- This fork drives a universal joint from a sliding steel tube, inside a guard that stands still.
- Datum: joint centre; x runs along the tube, ears on y.
- Cups: 27 mm in diameter on y, outer faces at ±37.3, each with a circlip groove 28.4 × 1.3 mm. The 66 mm cross goes in first.
- Tube: starts at x = 45. Three flanks 15.2 mm from the axis; corner radii 9.7 mm on +y and 8 mm on the other two. The flank on -y reaches 15.2 mm only at its corners: between them it is dished to 13.8 mm, for the tube's weld seam.
- Roll pin: 8 × 60 mm through the axis at x = 84, turned 30° from z toward +y.
- Guard bearing: a split ring of 60.5 mm bore, 6 mm wide, from x = 101 to 107; it also locates the guard lengthwise.
- Room: 55 mm radius to x = 65, 37 mm from x = 84 to 111.5, where the guard closes to 29 mm.
- Across the joint, a flat plate 43 mm from the centre must be cleared up to 46.1°, as far as the joint bends.
- 725 N m peak; 50,000 a year.

The part is a fork with a long socket, loaded by 13.7 kN at each cup (725 / 0.053). It is drop-forged in C45, parted through both ears, and its hub is turned to 64 mm.

The socket is broached through between the ears with 0.05 mm a side, so the tube is driven in and the flanks carry the torque. A conical lead-in 4.5 mm deep starts the tube. The roll pin only has to keep it from sliding out.

The guard's ring runs in a groove 60 mm across and 6.5 mm wide, which leaves 0.25 mm at each side. About 7.6 mm of steel remains between the groove and the socket's corners.

The ears end 20.5 mm past the centre. At 46.1° their tips reach 20.5 cos 46.1° + 39 sin 46.1° = 42.3 mm, short of the plate at 43. The tips flare so that the cross can be tilted in.

The part in CadQuery (millimetres):

```python
"""Inner yoke."""

import math
import cadquery as cq

INSET = 16  # RING_FOOT and RING_FACE are counted from a plane so far beyond the joint centre, at x = -16
CUP_D, SPAN = 27, 74.6
EAR_BORE = CUP_D - 0.03
CUP_CLIP = dict(t=1.2, groove=28.4)  # DIN 472 27 x 1.2
CUP_SLOT = 1.3
DRAFT, STOCK, EDGE_R = 6, 1.5, 2.5
EAR_R, EAR_GAP, EAR_LEAN, CROTCH, CROTCH_R = 20.5, 23, 4, 44, 14  # the ears back the cups over their needles
FLARE_AT, FLARE, FLARE_R = 4, 25, 8  # the ears' tips open out, so that the cross can be swung in
EAR_TIP = [(-26, 36), (-13, 43)]
YOKE_L, YOKE_R, YOKE_HUB = 110, 32, 58
TUBE_BELL = [*EAR_TIP, (32, 43), (56, YOKE_R + STOCK)]
TUBE_SIDE = [(28, 22.5), (58, 38), (120, 38)]
INNER_FLAT = 15.2
CORNERS = (5.5, 7.2)  # a corner's radius is so much less than the flank's distance; the blunt one sets the phase
SOCKET_PLAY, SOCKET_LEAD = 0.05, (8, 4.5)  # the tube is driven in; the lead-in is so wide and deep
ROLL_PIN_AT, ROLL_PIN_D, ROLL_PIN_L = 84, 8, 60
ROLL_PIN_TURN = -30  # through a narrow flank and the corner opposite, clear of the seam
GROOVE_D, GROOVE_PLAY = 60, 0.25
RING_FOOT = 117
RING_FACE = 123
FAR = 160  # beyond any forging


def tan(degrees):
    return math.tan(math.radians(degrees))


def turned(outline):
    """A body of revolution about x from (x, radius) corners."""
    return cq.Workplane("XY").polyline(outline).close().revolve(360, (0, 0, 0), (1, 0, 0))


def sleeve(start, end, inner, outer):
    return turned([(start, inner), (end, inner), (end, outer), (start, outer)])


def creases(body):
    """The edges at which two faces meet at a sharp angle."""
    sharp = []
    for edge in body.edges().vals():
        faces = edge.ancestors(body.val(), "Face").Faces()
        n = [face.normalAt(edge.positionAt(0.5)) for face in faces]
        if len(n) == 2 and math.degrees(n[0].getAngle(n[1])) > 20:
            sharp.append(edge)
    return sharp


def ear_bores():
    groove = SPAN / 2 + CUP_CLIP["t"] - CUP_SLOT / 2
    return (
        cq.Workplane("XZ")
        .cylinder(FAR, EAR_BORE / 2)
        .pushPoints([(0, 0, groove), (0, 0, -groove)])
        .cylinder(CUP_SLOT, CUP_CLIP["groove"] / 2)
    )


def fork(bell, side, crotch):
    """Two forged ears on a round body: its outline, its upper edge seen along the ears, and the depth of the gap."""
    half = (
        cq.Sketch()
        .polygon([(bell[0][0], 0), *bell, (bell[-1][0], 0), (bell[0][0], 0)])
        .vertices("not(<X or >X)")
        .fillet(20)
        .reset()
    )
    body = cq.Workplane("XY").placeSketch(half).revolve(360, (0, 0, 0), (1, 0, 0))

    edge = cq.Workplane("XZ", origin=(0, 60, 0)).moveTo(side[-1][0], 0)
    for x, z in [*side[::-1], (-1, EAR_R)]:
        edge = edge.lineTo(x, z)
    upper = (
        edge.tangentArcPoint((-EAR_R, 0), relative=False)
        .close()
        .extrude(120)
        .edges("|Y")
        .edges(">>X[-2] or >>X[-3]")
        .fillet(25)
    )
    body = body.intersect(upper.mirror("XY", union=True))

    face = [
        (x, EAR_GAP - x * tan(EAR_LEAN) + flare)
        for x, flare in ((-30, (30 - FLARE_AT) * tan(FLARE)), (-FLARE_AT, 0), (crotch, 0))
    ]
    corners = [*[(x, -y) for x, y in face], *face[::-1]]
    gap = (
        cq.Sketch()
        .polygon([*corners, corners[0]])
        .vertices(">>X[1]")
        .fillet(FLARE_R)
        .reset()
        .vertices(">X")
        .fillet(CROTCH_R)
        .reset()
    )
    body = body.cut(cq.Workplane("XY").placeSketch(gap).extrude(45, taper=-DRAFT).mirror("XY", union=True))
    return body.newObject([edge for edge in creases(body) if edge.Center().x < YOKE_L]).fillet(EDGE_R)


def profile(flat):
    """The three-cornered section with its flanks so far from the axis: the blunt corner on +x, the wide flank on -x."""
    blunt, sharp = CORNERS
    corners = [(-flat, -flat * tan(60)), (2 * flat, 0), (-flat, flat * tan(60))]
    return (
        cq.Sketch()
        .polygon([*corners, corners[0]])
        .vertices("<X")
        .fillet(flat - sharp)
        .reset()
        .vertices(">X")
        .fillet(flat - blunt)
        .reset()
    )


GROOVE = (RING_FOOT - GROOVE_PLAY - INSET, RING_FACE + GROOVE_PLAY - INSET)
YOKE_HUB_LINE = [(YOKE_L, YOKE_R - 1.5), (YOKE_L - 1.5, YOKE_R), (YOKE_HUB, YOKE_R), (YOKE_HUB - 10, YOKE_R + 10)]


def socket_mouth(flat):
    return [(YOKE_L, flat + SOCKET_LEAD[0]), (YOKE_L - SOCKET_LEAD[1], flat - 0.1)]


flat = INNER_FLAT

facing = turned(
    [(YOKE_L - SOCKET_LEAD[1], 0), *socket_mouth(flat)[::-1], *YOKE_HUB_LINE, (FAR, YOKE_R + 10), (FAR, 0)]
)
socket = cq.Workplane("YZ", origin=(-FAR, 0, 0)).placeSketch(profile(flat + SOCKET_PLAY)).extrude(2 * FAR)
roll_pin = (
    cq.Workplane("XY")
    .cylinder(ROLL_PIN_L + 20, ROLL_PIN_D / 2)
    .rotate((0, 0, 0), (1, 0, 0), ROLL_PIN_TURN)
    .translate((ROLL_PIN_AT, 0, 0))
)

result = (
    fork([*TUBE_BELL, (YOKE_L + 8, YOKE_R + STOCK)], TUBE_SIDE, CROTCH)
    .cut(facing)
    .cut(sleeve(*GROOVE, GROOVE_D / 2, 40))
    .cut(socket)
    .cut(ear_bores())
    .cut(roll_pin)
)
```
